This is the near one of two shells that enclose a one-hand tool for steel cable ties and form its grip, in dusty, oily workshops; 3,000 are needed a year. In mm from the tool's mid-plane (x to the nose, y up, z outward), 6.9 mm posts end at z 10 at (49.5, 53) and (68.5, 49), and at z 8 at (52.5, 68) and (-14, 140.5), all with countersunk M4 screws; a steel head seats at z 8.2, with M4 screws at (79.5, 32.5) and (91, 44), and a 2 mm guide plate lies at z 8.4, x 48 to 77.4, y 16.9 to 24.5. A 5.9 mm shaft, 12 mm washer, 16 mm nut, 12.5 mm spring and 5 mm rod run from (-59.5, 161) at 36° downward, a 9 mm return spring stands square to their axis, 130.5 mm along and 5.2 to 21.7 mm below it, against a seat of the other shell, a handle swings in from below, a 70 × 11 mm label goes outside, and the post at (68.5, 49) brings 2 kN.

A shell with this many seats and ribs suits die casting at 3,000 a year. It is A380 aluminium with a nominal wall of 1.6 mm and 3° of draft, and is powder coated before machining: a coat of some 0.08 mm on each wall would close the 0.1 mm of play that the posts have in their 7 mm seats.

The post seats, the head's seats, the screw holes and the guide's pocket are machined, because they place the mechanism. The parting face stops 0.1 mm short of the mid-plane, so the shell clamps on posts and head and not on its own rim. This face is masked during coating, as 0.08 mm of coat would leave only 0.02 mm of that gap.

A raised pad, out to z 14, makes room for the two longer posts. The seat at (68.5, 49) is 4.5 mm deep, so half of the 2 kN gives 1,000 / (6.9 × 4.5) = 32 MPa.

Cast ribs cradle the spring in 13.3 mm bores and guide the rod in 5.3 mm ones. The bosses are cored to keep the metal even. The label lies in a recess 0.2 mm deep, which protects its edge.

CAD program (CadQuery, mm):

```python
"""Near housing."""

from math import copysign, cos, radians, sin, tan
import cadquery as cq


def polar(radius, angle):
    return cq.Vector(radius * cos(radians(angle)), radius * sin(radians(angle)), 0)


TENSION_POST, CUT_POST = (49.5, 53), (68.5, 49)
TOGGLE_POST, GRIP_POST = (52.5, 68), (-14, 140.5)
HEAD_SCREWS = [(79.5, 32.5), (91, 44)]
FIRST_PIVOT = (63, 38.5)
HANDLE_ANGLE = 29.4
POST_HOLE = 7
POST_LENGTH = 16
PAD_POST_LENGTH = 20
POST_WALL = 4
CHANNEL = 3.45
PLATE = 2
FORK = 5.5
KNIFE_SIDE = 5.3
HEAD_SIDE = 8.2
SIDE = 12
PAD_SIDE = 14
WALL, DRAFT, SEAM_GAP, CROWN_R, EDGE_R = 1.6, 3, 0.1, 7.5, 1.2
BACK = [(-80, 175.3, 0), (-2.7, 164.7, 104), (25, 106, 4), (40.5, 129, 9), (115, 43, 0), (115, -10, 0), (-80, -10, 0)]
BELLY = [(23, 73.5, 6), (40.3, 37, 20), (52, 15.8, 2.5), (75, 15.5, 30), (102.7, 19.5, 2.5), (102.7, 185, 2.5)]
KNIFE_NOTCH = [(82, 14, 0), (106, 14, 0), (106, 23.3, 0), (100.8, 23.3, 0), (96, 41.5, 1.2), (91.9, 35.5, 3), (91.7, 28, 4)]
PAD = [(40, 62, 4), (40.3, 47.5, 5), (56.5, 30.8, 5), (72.5, 31.3, 5), (83.5, 46.5, 4), (69.5, 62.3, 4)]
INSIDE = [(24.7, 74.8, 8), (42, 38, 20), (48.2, 27, 2), (72.5, 27, 2), (73.5, 36, 6), (87, 50.5, 6), (96.5, 50.5, 2), (96.5, 185, 2)]
PAD_INSIDE = [(41, 61, 3), (41.3, 48, 4), (57, 31.8, 4), (70.8, 32.3, 2.5), (71.5, 37, 4), (81, 47.5, 3), (69, 61.3, 3)]
LABEL_AT, LABEL_SIZE, LABEL_FILM = cq.Location((66.3, 78, 0), (0, 0, -48.5)), (70, 11, 3.5), 0.2
GUIDE_AT, GUIDE_FROM, GUIDE_TO, GUIDE_LOW, GUIDE_HIGH, GUIDE_R = 8.4, 46, 77.5, 16.9, 24.5, 1.5  # pocket of the block's steel guide
HEAD_BOSS_D, SCREW_HOLE, COUNTERSINK = 9, 4.2, 9  # the head's screws carry the band's pull in shear
GRIP = cq.Location((-59.5, 161, 0), (0, 0, -36))
REAR_WALL = 4
NUT_AT = 18.5
NUT_LENGTH = 8
NUT_ON = 4
ROD_D = 5
RETURN_AT, RETURN_FROM = 130.5, -21.7  # the return spring lies across this axis
RETURN_SPRING = (1, 9, 6, 22.5, 16.5)
RETURN_SEAT = RETURN_FROM + RETURN_SPRING[-1]
POSTS = [(TENSION_POST, PAD_POST_LENGTH), (CUT_POST, PAD_POST_LENGTH), (TOGGLE_POST, POST_LENGTH), (GRIP_POST, POST_LENGTH)]


def outline(corners, z=0, inset=0):
    """A closed wire at height z through corners (x, y, radius), moved inwards by inset."""
    clockwise = sum(a[0] * b[1] - a[1] * b[0] for a, b in zip(corners, corners[1:] + corners[:1])) < 0
    if clockwise:
        corners = corners[::-1]
    up = cq.Vector(0, 0, 1)
    points = []
    for before, (x, y, radius), after in zip(corners[-1:] + corners[:-1], corners, corners[1:] + corners[:1]):
        at = cq.Vector(x, y, 0)
        u = (at - cq.Vector(before[0], before[1], 0)).normalized()
        v = (cq.Vector(after[0], after[1], 0) - at).normalized()
        inward = (up.cross(u) + up.cross(v)) * (1 / (1 + u.dot(v)))
        at = at + inward * inset
        if radius:
            turn = u.cross(v).z
            side = copysign(1, turn)
            r = radius - side * inset
            setback = r * abs(turn) / (1 + u.dot(v))
            centre = at + inward * (side * r)
            middle = centre + (at - centre).normalized() * r
            corner = [at - u * setback, middle, at + v * setback]
        else:
            corner = [at]
        points.append([(p.x, p.y) for p in corner])
    path = cq.Workplane("XY", origin=(0, 0, z)).moveTo(*points[-1][-1])
    for start, *arc in points:
        path = path.lineTo(*start)
        if arc:
            path = path.threePointArc(*arc)
    return path.close()


def drafted(corners, z_from, z_to, taper=DRAFT, inset=0):
    """A prism that narrows from z_from to z_to."""
    narrowing = abs(z_to - z_from) * tan(radians(taper))
    ends = [outline(corners, z_from, inset).val(), outline(corners, z_to, inset + narrowing).val()]
    return cq.Workplane(obj=cq.Solid.makeLoft(ends, True))


def drafted_round(at, radius, z_from, z_to):
    """A round prism that narrows from z_from to z_to."""
    height = abs(z_to - z_from)
    return cq.Workplane(obj=cq.Solid.makeCone(
        radius, radius - height * tan(radians(DRAFT)), height,
        cq.Vector(at[0], at[1], z_from), cq.Vector(0, 0, copysign(1, z_to - z_from)),
    ))


def placed(place, corners):
    moved = []
    for x, y, r in corners:
        position = (place * cq.Location((x, y, 0))).toTuple()[0]
        moved.append((position[0], position[1], r))
    return moved


def grip_corners(start, end, low, high):
    return placed(GRIP, [(start, low, 0), (end, low, 0), (end, high, 0), (start, high, 0)])


def across_grip(along):
    """A workplane square to the grip's axis."""
    origin = (GRIP * cq.Location((along, 0, 0))).toTuple()[0]
    return cq.Workplane(cq.Plane(origin=origin, xDir=(0, 0, 1), normal=polar(1, -36)))


def housing_skin():
    """The outside of a half."""
    back = drafted(BACK, 0, SIDE).faces(">Z").edges().fillet(CROWN_R)
    belly = drafted(placed(GRIP, [(0, 30, 2.5), (0, -13.8, 2.5)]) + BELLY, 0, SIDE).faces(">Z").edges().fillet(EDGE_R)
    skin = back.intersect(belly).cut(drafted(KNIFE_NOTCH, SIDE, 0))
    # Bevels at the nose
    bevel = cq.Workplane(cq.Plane(origin=(97, 0, SIDE), xDir=(1, 0, 0), normal=(0, 1, 0)))
    skin = skin.cut(bevel.polyline([(-2, -1.2), (8, -1.2), (8, 4.8)]).close().extrude(80))
    bevel = cq.Workplane(cq.Plane(origin=(75.5, 15, SIDE), xDir=polar(1, -37), normal=polar(1, 53)))
    skin = skin.cut(bevel.polyline([(-2, -0.7), (8, -0.7), (8, 2.8)]).close().extrude(28))
    # Pad over the levers' posts
    skin = skin.union(drafted(PAD, SIDE, PAD_SIDE, taper=40).faces(">Z").edges().fillet(EDGE_R))
    # Hanging loop
    skin = skin.union(drafted([(-65, 152.8, 0), (-76.3, 144.3, 2.5), (-72, 139.3, 3), (-62, 139.8, 12), (-51, 137, 0), (-52, 146, 0)], 0, 2.5))
    skin = skin.cut(drafted([(-68.3, 147.7, 0.8), (-73, 143.8, 0.8), (-70.5, 142, 0.8), (-63.5, 143.2, 0.8)], 2.5, 0))
    return skin.cut(cq.Workplane().box(500, 500, 2 * SEAM_GAP))


def housing_room():
    """The hollow of a half as cast, with its openings"""
    floor, nose_floor = SIDE - WALL, GUIDE_AT
    back = drafted(BACK, 0, floor, inset=WALL).faces(">Z").edges().fillet(CROWN_R - WALL)
    rear = placed(GRIP, [(REAR_WALL + 0.2, 30, 2), (REAR_WALL + 0.2, -11.9, 2)])
    deep = drafted(rear + INSIDE, 0, floor).faces(">Z").edges().fillet(1)
    room = back.intersect(deep).union(drafted(PAD_INSIDE, floor, PAD_SIDE - WALL, taper=40))
    # Mouth for handle, block and head, and the ledge that backs up the handle's ramp just past the end of a cut
    closed = cq.Location((*FIRST_PIVOT, 0), (0, 0, -HANDLE_ANGLE))
    landing = placed(closed, [(-35, 4.17, 0), (-33, 5.62, 0)])
    room = room.union(drafted([(22, 68.5, 0), (35, 60.5, 0), (90, 53, 0), (97, 53, 2), (97, 10, 0), (45, 10, 0)], 0, nose_floor))
    room = room.cut(drafted([(26.5, 66, 0), *landing, (36, 63, 1), (27, 69, 0)], floor, FORK))
    room = room.union(drafted([(94, 10, 0), (106, 10, 0), (106, 41, 0), (100.5, 41, 1), (100.5, 55, 2), (94, 60, 0)], 0, KNIFE_SIDE + 0.5))
    # Ribs that stop the nut, cradle the setting spring and guide the rod
    r = RETURN_SPRING[1] / 2
    for along, d, low, high in ((NUT_AT + NUT_LENGTH + NUT_ON + 1.2, 13.3, -18, 24), (66, 13.3, -19, 24), (99, ROD_D + 0.3, -20, 10), (RETURN_AT - r - 1.5, ROD_D + 0.3, -29, 30)):
        room = room.cut(drafted(grip_corners(along - 1.3, along + 1.3, low, high), floor, 0))
        room = room.union(across_grip(along).circle(d / 2).extrude(1.5, both=True))
    # Pocket of the return spring, against the last rib: a side wall, and a block that ends just short of the other shell's spring seat
    room = room.cut(drafted(grip_corners(RETURN_AT + r, RETURN_AT + r + 2.6, RETURN_SEAT - 5, RETURN_SEAT + 1), floor, 0))
    half = r + 1.5
    room = room.cut(drafted(grip_corners(RETURN_AT - half, RETURN_AT + half, RETURN_SEAT - 0.5, RETURN_SEAT + 2.9), floor, r + 0.3))
    # Bosses of the posts, cored, and of the head
    for (at, length), radius, top in zip(POSTS, (6.3, 6.3, 5.6, 6.3), (nose_floor, FORK, CHANNEL, 6)):
        room = room.cut(drafted_round(at, radius, PAD_SIDE - WALL, top))
        room = room.union(drafted_round(at, POST_HOLE / 2 - 0.3, top, length / 2 - 0.4))
    room = room.cut(cq.Workplane("XY", origin=(0, 0, HEAD_SIDE - 0.3)).pushPoints(HEAD_SCREWS).circle(HEAD_BOSS_D / 2).extrude(2.5))
    # Bearing of the adjusting screw and seat of its washer
    room = room.union(across_grip(0).circle(3.1).extrude(5, both=True))
    return room.union(across_grip(REAR_WALL).circle(6.3).extrude(2))


def housing_cuts():
    """What is machined out of a half: seats, spot faces, screw holes and the guide's pocket."""
    guide = [(GUIDE_FROM, GUIDE_LOW, 0), (GUIDE_TO, GUIDE_LOW, GUIDE_R), (GUIDE_TO, GUIDE_HIGH, GUIDE_R), (GUIDE_FROM, GUIDE_HIGH, 0)]
    cuts = outline(guide, HEAD_SIDE).extrude(GUIDE_AT + PLATE - HEAD_SIDE)
    for at, length in POSTS:
        face = length / 2 + POST_WALL
        cuts = cuts.union(cq.Workplane().moveTo(*at).circle(POST_HOLE / 2).extrude(length / 2))
        cuts = cuts.union(cq.Workplane().moveTo(*at).circle(SCREW_HOLE / 2).extrude(face))
        sink = cq.Solid.makeCone(1, COUNTERSINK / 2 + 1, COUNTERSINK / 2, cq.Vector(*at, face - COUNTERSINK / 2 + 1), cq.Vector(0, 0, 1))
        cuts = cuts.union(cq.Workplane(obj=sink))
    cuts = cuts.union(cq.Workplane().pushPoints(HEAD_SCREWS).circle(HEAD_BOSS_D / 2 + 0.5).extrude(HEAD_SIDE))
    return cuts.union(cq.Workplane().pushPoints(HEAD_SCREWS).circle(SCREW_HOLE / 2).extrude(PAD_SIDE))


def near_skin():
    length, width, radius = LABEL_SIZE
    label = placed(LABEL_AT, [(x * length / 2, y * width / 2, radius) for x, y in ((-1, -1), (1, -1), (1, 1), (-1, 1))])
    return housing_skin().cut(drafted(label, SIDE, SIDE - LABEL_FILM, inset=-0.2))


result = near_skin().cut(housing_room()).cut(housing_cuts())
```
